A -80 °C freezer chamber needs a floor and a ceiling, and I want one sheet to serve as both. Foam lies behind it.

Datum is the sheet's chamber face, the front plane and the centre line. The chamber's wall is a single U-shaped sheet, 762 mm wide and 686 mm deep outside, with rear corners of 16 mm outside radius. It stops 1 mm short of the chamber face. The joint between the two must keep foam out.

At the front, the wall's own rim reaches 401 mm either side of centre. A plastic strip crosses in front of this sheet too. It starts 14 mm beyond the chamber face, on the foam side, and needs 7 mm of backing.

As a floor it carries 50 kg in five racks, each 140 by 560 mm. As a ceiling it has 8 mm cooling tube taped to its back. It is wiped with 70% ethanol. We use two per freezer, 6,000 a year.

Foam supports this sheet over its whole back, so 1 mm steel is enough. The racks press with only 490 / (5 × 0.14 × 0.56) = 1,250 Pa. I use DC01, laser-cut and folded, then powder-coated once it is welded to the wall. There are no holes, and the sheet is symmetrical left to right, so the same piece turned over makes the ceiling.

Three 20 mm flanges stand up outside the wall sheet, at both sides and the back. They locate it and give a lap for the welds, and the joint then faces the foam as an overlap. The flanges stop where the wall's rear corners begin to curve, because a straight flange could not follow the 16 mm radius. The overlap alone therefore does not close the whole joint: it leaves a 1 mm gap round both rear corners and along the first 17 mm of each side, and at each front corner the two lips stand 3 mm apart. I close these places with aluminium foil tape 25 mm wide, stuck on from the foam side after powder-coating and before the chamber goes into the cabinet. Across the 3 mm slot it laps each lip by (25 - 3) / 2 = 11 mm. There it is also folded round the lips' outer ends, under the plastic strip, or foam would enter the slot from the side.

The front edge folds the opposite way, away from the chamber. This lip ends 21 mm from the chamber face, so its last 7 mm backs the plastic strip. It is 802 mm wide, wider than the floor itself, and so carries the rim out to the corners where the wall's own lip stops.

The model, in OpenSCAD:

```openscad
// Liner end, lying as the floor. The origin is on the foam side, 1 mm below the chamber face,
// on the centre line and 343.5 mm behind the front plane; x runs to the back, z up into the chamber.

$fn = 96;

WIDTH = 1030;
DEPTH = 820;
WALL = 135;
SKIN = 1;
LAP = 20;
LIP = 21;
COVE = 15;
SIDE = WIDTH / 2;
ROOM_X = SIDE - WALL;
ROOM_Y = DEPTH - WALL;

depth = ROOM_Y + 2 * SKIN;

module block(x0, x1, y0, y1, z0, z1) {
    translate([x0, y0, z0])
        cube([x1 - x0, y1 - y0, z1 - z0]);
}

// Section of a sheet that lies on y = 0 and bends up at x = edge, at an inside radius of r.
module bend(t, r, edge, height) {
    steps = $fn / 4;
    polygon(concat(
        [[edge - 1, t], [edge - 1, 0]],
        [for (i = [0 : steps]) let (a = -90 + 90 * i / steps)
            [edge + (r + t) * cos(a), r + t + (r + t) * sin(a)]],
        [[edge + r + t, height], [edge + r, height]],
        [for (i = [0 : steps]) let (a = -90 * i / steps)
            [edge + r * cos(a), r + t + r * sin(a)]]
    ));
}

// Sheet, w by h outside, on z = 0. Flanges E, N, W, S: [height, trim at each end].
module pan(w, h, t, flanges) {
    r = t;
    x = w / 2 - r - t;
    y = h / 2 - r - t;
    block(-x, x, -y, y, 0, t);
    for (k = [0 : 3]) {
        height = flanges[k][0];
        trim = flanges[k][1];
        edge = k % 2 == 0 ? x : y;
        length = 2 * (k % 2 == 0 ? y : x) - 2 * trim;
        rotate([0, 0, 90 * k])
            rotate([90, 0, 0])
                linear_extrude(height = length, center = true)
                    if (height > 0)
                        bend(t, r, edge, height);
                    else
                        translate([0, t])
                            mirror([0, 1])
                                bend(t, r, edge, t - height);
    }
}

module liner_end() {
    union() {
        // foil tape closes the corners, where the flanges stop short
        pan(depth, 2 * ROOM_X + 4 * SKIN, SKIN,
            [[LAP, COVE], [LAP, COVE], [SKIN - LIP, 0], [LAP, COVE]]);
        // the lip runs on into the corners
        block(-depth / 2, SKIN - depth / 2, -ROOM_X - LIP, ROOM_X + LIP, SKIN - LIP, -SKIN);
    }
}

liner_end();
```
